- Front cross member of the welded lifting platform of an AGV.
- Datum: the platform's front edge and the underside of its 6 mm aluminium top plate.
- Left and right it meets side members whose inner faces are 536 mm apart and which are 50 mm high.
- A sheet with a safety mat closes the platform from below, flat against the side members. Its front edge needs backing.
- The next cross member starts 49 mm behind the front edge.
- That rib takes up to 2.3 kN from the turntable above; part of it reaches the front through the plate.
- No cable passes here.
- Yearly need: 60.

A solid bar of 6061, 536 x 20 x 50 mm, is sawn to length and welded between the side members and under the plate. It is the plate's own alloy family, so it welds without trouble, and it needs no machining.

The height is the side members' 50 mm, so the bottom sheet lies flat on all of them and the mat has a firm edge to work against. The thickness of 20 mm leaves 29 mm to the next rib. At 50 mm deep, that gap is too narrow to lean a torch to 45° at the plate, so the bar's rear seam is welded before that rib goes in, and the rib is then welded from its far side.

For strength I let the bar carry the whole 2.3 kN at mid-span, which is harsher than the real case: 2,300 × 536 / 4 = 308 N·m. With a modulus of 20 × 50² / 6 = 8,333 mm³, that is 37 MPa, low even for the softened metal beside a weld.

The model, in build123d:

```python
"""Platform front bar. The origin is the middle of its underside, 10 behind the platform's front edge and 50 below the top plate; +y points to the rear."""

import math
from build123d import *

Z = Vector(0, 0, 1)
PLATFORM_HALF = 290
BAR_H = 50
SIDE_BAR = 22
CROSS_BAR = 20


def outline(points):
    """A face with these corners; a third number rounds its corner."""
    ends, edges = [], []
    for k, p in enumerate(points):
        a, b, c = (Vector(*q[:2]) for q in (points[k - 1], p, points[(k + 1) % len(points)]))
        u, v = (a - b).normalized(), (c - b).normalized()
        half, r = math.acos(max(-1, u.dot(v))) / 2, p[2] if len(p) > 2 else 0
        ends.append((b + u * r / math.tan(half), b + v * r / math.tan(half)))
        if r:
            edges.append(Edge.make_three_point_arc(ends[-1][0], b + (u + v).normalized() * (r / math.sin(half) - r), ends[-1][1]))
    edges += [Edge.make_line(ends[k - 1][1], end[0]) for k, end in enumerate(ends) if (end[0] - ends[k - 1][1]).length > 1e-6]
    face = Face(Wire.combine(edges)[0])
    return face if face.normal_at().Z > 0 else -face


def rect(w, h, r=0, at=(0, 0)):
    return outline([(at[0] + i * w / 2, at[1] + j * h / 2, r) for i, j in ((-1, -1), (1, -1), (1, 1), (-1, 1))])


def along_z(face, z0, z1, mode=Mode.ADD):
    extrude(Plane.XY.offset(z0) * face, z1 - z0, dir=Z, mode=mode)


def cross_bar():
    along_z(rect(2 * (PLATFORM_HALF - SIDE_BAR), CROSS_BAR), 0, BAR_H)


with BuildPart() as p:
    cross_bar()

result = p.part
```
